Design the clamp body of a barbell rest that hangs on the right front post of a rack, and can be moved to another height without tools.

Origin: where the rest's peg crosses the post's axis. The post is 50 mm square with 4 mm corners.
- Peg: 20 mm, welded to your part, pushed into the post from the front.
- Shelf: 46 mm wide, welded to the front, its top 91 mm below the origin. Its gusset ends at 116 mm below.
- The user holds the rest out sideways, toward the rack's middle, pushes the peg in and swings the rest down.
- A sprung 10 mm pin then stops it swinging back. Its 25 mm threaded barrel is welded to your part behind the post and points forward, 31 mm to the outer side and 70 mm below the origin.

The barbell puts 750 N on the shelf, up to 60 mm in front of the post. Build rate 1,500 a year.

The peg carries the weight, so this part has to stop the rest tipping forward. A front plate bears on the post, and a band goes round the inner side and the back, leaving the outer side open for the swing.

The band covers 30 to 90 mm below the peg. Held sideways, it starts 30 mm from the peg's axis and so passes the post, whose half-width is 25 mm. The front plate reaches 117 mm down, backing shelf and gusset. The tipping moment, 750 x 60 = 45 Nm, acts between the plate's lower edge and the band's top, 87 mm apart: about 520 N.

It is 5 mm S235, laser cut and folded at a 5 mm inside radius. That bend would foul the post's 4 mm corner if the side fitted closely, so I leave 1 mm there, and 1.2 mm behind.

The band's tail runs past the post to hold the pin's barrel in a 25.4 mm hole. The pin then lies 1 mm beside the post.

The part in CadQuery (millimetres):

```python
"""Cup saddle right."""

import cadquery as cq

TUBE = 50
HALF = TUBE / 2
THICK = 5
WELD_FIT = 0.4
PEG_D = 20
BARREL_D = 25
SADDLE_TOP, WRAP, WRAP_Y, LOCK_X, LOCK_DROP = 25, (-90, -30), HALF + 1.2, 31, 70
CUP_DROP = 117


def saddle(t, side, drop, wrap, tail):
    """A front plate with the peg's hole, and a band that wraps the post's inner and rear faces."""
    edge = t - side
    plate = (
        cq.Workplane("XZ", origin=(0, -HALF, 0))
        .polyline([(edge, -drop), (HALF, -drop), (HALF, SADDLE_TOP), (edge, SADDLE_TOP)])
        .close()
        .extrude(t)
        .edges("|Y and >Z")
        .fillet(6)
    )
    peg_hole = (
        cq.Workplane("XZ", origin=(0, -HALF, 0))
        .circle((PEG_D + WELD_FIT) / 2)
        .extrude(t)
    )
    band = (
        cq.Workplane("XY", origin=(0, 0, wrap[0]))
        .polyline([
            (0, -HALF - t),
            (-side - t, -HALF - t),
            (-side - t, WRAP_Y + t),
            (tail, WRAP_Y + t),
            (tail, WRAP_Y),
            (-side, WRAP_Y),
            (-side, -HALF),
            (0, -HALF),
        ])
        .close()
        .extrude(wrap[1] - wrap[0])
        .edges("|Z")
        .filter(lambda e: abs(e.Center().x + side) < 0.01)
        .fillet(t)  # inside of the bends
        .edges("|Z and <X")
        .fillet(2 * t)  # outside of the bends
        .edges("|Y and >X")
        .fillet(18)  # corners of the tail
    )
    return plate.cut(peg_hole).union(band)


drop = CUP_DROP

barrel_hole = (
    cq.Workplane("XZ", origin=(LOCK_X, HALF, -LOCK_DROP))
    .circle((BARREL_D + WELD_FIT) / 2)
    .extrude(10, both=True)
)

result = saddle(THICK, HALF + 1, drop, WRAP, LOCK_X + 20).cut(barrel_hole)
```
